The rear wall of a bench sander's disc cover locates the whole 10 kg cover, table included, and must let it lift straight up past the disc for each paper change. From the disc's centre (x forward of the paper's face), its rear lies on the motor's face at x -35, where two ears with 10 mm holes at y ±124 take M8 bolts from behind; the disc is 380 mm across, its 56 mm hub reaches back to x -33, and the deck is 270 mm below the centre, with M8 threads at x -20, y ±202. A rim of 197 mm inside radius surrounds the wall, its legs standing on the wall's front from 187 to 240 mm below the centre and out to y ±202, and a handle takes M6 screws from behind at y ±72, 168 mm up. The table can be loaded with 150 N at x 250, and 1,500 are made each year.

Lifting straight up over a hub calls for a slot that is open at the bottom. It is 60 mm wide, 2 mm clear of the hub on each side, and flares to 90 mm at its mouth to lead the cover back down.

The wall is 3 mm S235, laser cut, with two feet bent forward, then welded to the rim and powder coated. The feet start at y ±193, 3 mm outside the disc's edge. Their 11 mm holes leave play round the M8 bolts, so the motor's ears decide where the cover sits. Between the feet the lower edge stays 1.5 mm above the deck.

The table's 150 N acts 270 mm ahead of the foot bolts, and the ears are 270 mm above the feet, so the two ear bolts share a pull of only 150 N. Pilot holes take weld nuts on the front: M8 at the ears and M6 for the handle.

The model, in CadQuery:

```python
"""Cover back.

X runs along the machine's y, Y up from the disc's centre, and Z forward from the motor's face at the machine's x -35.
"""

import cadquery as cq

PLATE_R = 3
CORNER_GAP = 0.5  # between the back's shoulder and the step of the rim's leg above it
WELD_NUT = {6: (11, 5, 8), 8: (14, 6.5, 10.5)}  # DIN 929: across flats, height, pilot hole
DECK = 35
MOTOR_X = -35
MOTOR_H = 112
EAR_Y = 124
PEDESTAL_H = 158
AXIS = DECK + PEDESTAL_H + MOTOR_H
RIM_R = 202
RIM_T = 5
LEG_STEP, LEG_END = -187, -240  # between these the leg stands on the cover's back and braces it down to the foot
BACK_T, BACK_GAP, BACK_SLOT, BACK_MOUTH, BACK_BOTTOM = 3, 0.2, 60, (15, 30), DECK + 1.5 - AXIS
FOOT_Y, FOOT_W, FOOT_L, FOOT_X, FOOT_HOLE = 202, 18, 25, -20, 11  # outside the disc's circle, so that the cover lifts straight off
FOOT_ROOT = DECK + 9 - AXIS
FOOT_BOLTS = [(FOOT_X, s * FOOT_Y) for s in (-1, 1)]
HANDLE_Z = 168
HANDLE_SCREW_Y = 72


def mirrored(half):
    return [(-u, v) for u, v in reversed(half)] + list(half)


def back_plate():
    """The cover's back, down to where its feet are bent forward."""
    r, root = RIM_R - RIM_T - BACK_GAP, FOOT_ROOT
    inner, outer, step = FOOT_Y - FOOT_W / 2, FOOT_Y + FOOT_W / 2, LEG_STEP - CORNER_GAP
    return (
        cq.Workplane("XY")
        .polyline(mirrored([(inner - BACK_T, BACK_BOTTOM), (inner - BACK_T, root), (outer, root), (outer, root + 5), (RIM_R, LEG_END), (RIM_R, step), (r, step), (r, 0)]))
        .threePointArc((0, r), (-r, 0))
        .close()
        .extrude(BACK_T)
        # bend reliefs
        .pushPoints(mirrored([(inner - BACK_T / 2, root)]))
        .circle(BACK_T / 2)
        .cutBlind(BACK_T)
        # passes over the hub
        .pushPoints([(0, BACK_BOTTOM)])
        .slot2D(-2 * BACK_BOTTOM + BACK_SLOT, BACK_SLOT, 90)
        .cutBlind(BACK_T)
        .polyline(mirrored([(BACK_SLOT / 2, BACK_BOTTOM + BACK_MOUTH[1]), (BACK_SLOT / 2 + BACK_MOUTH[0], BACK_BOTTOM)]))
        .close()
        .cutBlind(BACK_T)
        .pushPoints([(-EAR_Y, 0), (EAR_Y, 0)])
        .circle(WELD_NUT[8][2] / 2)
        .cutBlind(BACK_T)
        .pushPoints([(-HANDLE_SCREW_Y, HANDLE_Z), (HANDLE_SCREW_Y, HANDLE_Z)])
        .circle(WELD_NUT[6][2] / 2)
        .cutBlind(BACK_T)
    )


def foot(y):
    """A foot, bent forward from the back with the inner radius PLATE_R."""
    sole, bend = DECK - AXIS, PLATE_R + BACK_T
    return (
        cq.Workplane("YZ", origin=(y, 0, 0))
        .moveTo(FOOT_ROOT, 0)
        .lineTo(sole + bend, 0)
        .tangentArcPoint((sole, bend), relative=False)
        .lineTo(sole, FOOT_L)
        .lineTo(sole + BACK_T, FOOT_L)
        .lineTo(sole + BACK_T, bend)
        .tangentArcPoint((sole + bend, BACK_T), relative=False)
        .lineTo(FOOT_ROOT, BACK_T)
        .close()
        .extrude(FOOT_W / 2, both=True)
    )


back = back_plate()
for _, y in FOOT_BOLTS:
    back = back.union(foot(y))

back = back.edges("|Y").edges(">Z").fillet(FOOT_W / 2 - 1)
back = (
    back.copyWorkplane(cq.Workplane("XZ", origin=(0, DECK - AXIS, 0)))
    .pushPoints([(y, x - MOTOR_X) for x, y in FOOT_BOLTS])
    .hole(FOOT_HOLE, BACK_T)  # wide, so that the feet follow where the motor holds the cover
)

result = back
```
